We need the end piece that closes a sealed 60 mm probe tube and carries a wheel cage; 60 a year. Datum: the tube's end face, z outward.

- Tube: bore 55.2 for 9.5 mm, then 54 H8 from 11.5 to 24 mm deep. Four M3 countersunk screws enter radially at z −7, at 0, 90, 180 and 270°.
- Cage plate, outer face at z 40.2: 7 thick, 76.9 across, flat 28.45 from the axis at −90°, corners R5.5. Four M4 threads on a 68 circle, from 45°. Behind it a sealed 38 f7 spigot stands out 5, and a 4 mm pin 4.5, at radius 25, 90°.
- Sockets: M5 × 0.5 for a 4 mm wall, radius 11, 30°, facing the cage; M10 × 0.75 with a 12 mm hexagon, facing −90°. Also an M4 leak-test screw.
- Inside the tube, a circuit board 24 wide reaches out to z −12.5 and its plugs to −10.3, all within a 26 mm circle about the axis.

It takes 1.5 kN of tow and 20 m of water, in ducts from 90 bore. The tube must stay sealed with the cage off.

The tube has to stay shut without its cage, so the collar is a closed bulkhead, 4 mm thick, between a 28 mm bore for the wiring and a 38 mm recess for the cage's spigot. I turn it from 6061, then mill the flats and the plate's pocket.

Two O-rings of 50 × 2 sit in 50.9 mm grooves. The gap to the 54 mm land is 1.55 mm, which squeezes them by about 22%. They lie inboard of the M3 holes, which are blind and end 5 mm short of the bore. Tow loads each M3 screw with 375 N, or 75 MPa in shear.

The flange is 80 mm across, 5 mm clear all round in a 90 duct, and the plate lies in it inside a 1.4 mm rim. A flat 19 mm from the axis seats the port's hexagon and keeps it inside the tube's outline, with 5 mm of metal to the bore. The leak-test hole enters opposite.

The model, in build123d:

```python
"""Port collar."""

import math
from build123d import *

EDGE = 0.5  # chamfer of outer edges
LEAD_IN = 0.3  # chamfer of seats and pins
PITCH = {2: 0.4, 2.5: 0.45, 3: 0.5, 4: 0.7, 6: 1, 8: 1.25}  # ISO coarse threads
CLEAR = {2: 2.4, 2.5: 2.7, 3: 3.4, 4: 4.5}  # clearance holes
TUBE_D = 60
SEAT_D = 54
MOUTH_D = 55.2
MOUTH_L = 9.5
TUBE_SCREW_IN, TUBE_SCREW_DEPTH, TUBE_SCREW_ANGLES = 7, 7, (0, 90, 180, 270)
SINK_D, SINK_BELOW = {2: 4.48, 3: 6.72, 4: 8.96}, 0.2  # ISO 10642 heads
COLLAR_L, COLLAR_FLAT = 25, 19
FLANGE_D, FLANGE_FLAT, FLANGE_T = 80, 30, 15
PLATE_T = 7
PLATE_RIM = 1.4
PLATE_R = 5.5
PLATE_PROUD = 0.2
BOLT_R, BOLT_COUNT, BOLT_START = 34, 4, 45
SPIGOT_D, SPIGOT_L, NECK_D, NECK_L = SEAT_D - 0.05, 22, MOUTH_D - 0.1, MOUTH_L - 0.3  # f7, and a neck that fills the tube's mouth
SEAL_GROOVE_D, SEAL_GROOVE_W, SEAL_Z = 50.9, 2.65, (-14, -18.4)  # for O-rings 50 x 2
COLLAR_BORE, BULKHEAD_T = 28, 4
RECESS_D, RECESS_DEPTH = 38, 5.2  # H8
LOCK_PIN_D, LOCK_PIN_R, LOCK_PIN_DEPTH = 4, 25, 5
SOCKET_D, SOCKET_R = 5, 11  # M5 x 0.5 socket, facing the cage
SHELF_D, SHELF_L = 51, 14
PORT_D = 10
TEST_PLUG_DEPTH = 9
COLLAR_END = COLLAR_L + FLANGE_T
END_L = COLLAR_END + PLATE_PROUD
PLATE_Z = END_L - PLATE_T
RECESS_Z = PLATE_Z - RECESS_DEPTH
BULKHEAD_Z = RECESS_Z - BULKHEAD_T
FLAT_MID = COLLAR_L / 2
LEG_ANGLES = (-90, 30, 150)
ODOMETER_LEG = 1  # picks the M5 socket's angle, 30 degrees


def polar(radius, angle):
    return radius * math.cos(math.radians(angle)), radius * math.sin(math.radians(angle))


LEAD_ANGLE = LEG_ANGLES[ODOMETER_LEG]
SOCKET = polar(SOCKET_R, LEAD_ANGLE)
BOLTS = [polar(BOLT_R, BOLT_START + 360 * k / BOLT_COUNT) for k in range(BOLT_COUNT)]


def broken(points):
    """A closed outline of (r, z) or (r, z, chamfer) corners, with the chamfers cut."""
    out = []
    for before, (r, z, *cut), after in zip(points[-1:] + points[:-1], points, points[1:] + points[:1]):
        for other in (before, after) if cut else ():
            share = cut[0] / math.dist((r, z), other[:2])
            out.append((r + (other[0] - r) * share, z + (other[1] - z) * share))
        out += [] if cut else [(r, z)]
    return out


def half_section(points):
    with BuildSketch(Plane.XZ) as section:
        Polygon(*broken(points), align=None)
    return section.sketch


def band(inside_d, outside_d, z0, z1):
    return half_section([(inside_d / 2, z0), (outside_d / 2, z0), (outside_d / 2, z1), (inside_d / 2, z1)])


def radial(radius, angle, z):
    """A place on a round face, its z pointing outward."""
    return Rot(0, 0, angle) * Pos(radius, 0, z) * Rot(0, 90, 0)


def tap_drill(size):
    return {8: 6.8}.get(size, round(size - PITCH[size], 2))


def tapped_hole(size, depth):
    Hole(size / 2, depth)
    Hole(tap_drill(size) / 2, depth + 3 * PITCH[size])


def seat_hole(diameter, depth):
    CounterSinkHole(diameter / 2, diameter / 2 + LEAD_IN, depth, 90)


def plate_outline(play):
    """The cage plate is round with one flat, like the flange that it lies in."""
    with BuildSketch() as outline:
        Circle(FLANGE_D / 2 - PLATE_RIM - play)
        with Locations((0, PLATE_RIM + play - FLANGE_FLAT)):
            Rectangle(FLANGE_D, FLANGE_D, align=(Align.CENTER, Align.MAX), mode=Mode.SUBTRACT)
        fillet(outline.vertices().group_by(Axis.Y)[0], PLATE_R)
    return outline.sketch


def collar_section(shelf):
    """Outside from the tube's side to the flange, then the recess; the bulkhead closes the bore."""
    nose = [(COLLAR_BORE / 2, -SPIGOT_L - SHELF_L, EDGE), (SHELF_D / 2, -SPIGOT_L - SHELF_L, EDGE), (SHELF_D / 2, -SPIGOT_L)] if shelf else [(COLLAR_BORE / 2, -SPIGOT_L, EDGE)]
    return [(0, BULKHEAD_Z), (COLLAR_BORE / 2, BULKHEAD_Z), *nose, (SPIGOT_D / 2, -SPIGOT_L, 1), (SPIGOT_D / 2, -NECK_L - 1), (NECK_D / 2, -NECK_L), (NECK_D / 2, 0),
            (TUBE_D / 2, 0, LEAD_IN), (TUBE_D / 2, COLLAR_L), (FLANGE_D / 2, COLLAR_L, EDGE), (FLANGE_D / 2, COLLAR_END, LEAD_IN),
            (RECESS_D / 2 + 0.5, COLLAR_END), (RECESS_D / 2 + 0.5, PLATE_Z), (RECESS_D / 2, PLATE_Z - 1), (RECESS_D / 2, RECESS_Z), (0, RECESS_Z)]


FLATS = [(-FLANGE_D / 2, 0), (-COLLAR_FLAT, 0), (-COLLAR_FLAT, COLLAR_L), (-FLANGE_FLAT, COLLAR_L, EDGE), (-FLANGE_FLAT, COLLAR_END, LEAD_IN),
         (-COLLAR_FLAT, COLLAR_END), (-COLLAR_FLAT, COLLAR_END + 1), (-FLANGE_D / 2, COLLAR_END + 1)]


def collar_body(shelf):
    with BuildPart() as collar:
        revolve(half_section(collar_section(shelf)), Axis.Z)
        for z in SEAL_Z:
            revolve(band(SEAL_GROOVE_D, TUBE_D, z - SEAL_GROOVE_W / 2, z + SEAL_GROOVE_W / 2), Axis.Z, mode=Mode.SUBTRACT)
        extrude(Pos(0, 0, PLATE_Z) * plate_outline(0), PLATE_T, mode=Mode.SUBTRACT)
        with BuildSketch(Plane.YZ):
            Polygon(*broken(FLATS), align=None)
        extrude(amount=FLANGE_D / 2, both=True, mode=Mode.SUBTRACT)
        with Locations(*[(*p, PLATE_Z) for p in BOLTS]):
            Hole(CLEAR[4] / 2, PLATE_Z - COLLAR_L)
        with Locations((0, LOCK_PIN_R, PLATE_Z)):
            seat_hole(LOCK_PIN_D + 0.1, LOCK_PIN_DEPTH)
        with Locations((*SOCKET, RECESS_Z)):
            Hole(SOCKET_D / 2, BULKHEAD_T)
        with Locations(*[radial(NECK_D / 2, a, -TUBE_SCREW_IN) for a in TUBE_SCREW_ANGLES]):
            tapped_hole(3, TUBE_SCREW_DEPTH)
    return collar.part


FLAT = Plane((0, -COLLAR_FLAT, FLAT_MID), x_dir=(1, 0, 0), z_dir=(0, -1, 0))

with BuildPart() as collar:
    add(collar_body(False))
    with Locations(FLAT):
        Hole(PORT_D / 2, COLLAR_FLAT / 2)
    with Locations(radial(TUBE_D / 2, 90, FLAT_MID)):  # leak test port
        CounterSinkHole(2, SINK_D[4] / 2 + 2 * SINK_BELOW, TEST_PLUG_DEPTH + 1, 90)
        Hole(tap_drill(4) / 2, TUBE_D / 3)

result = collar.part
```
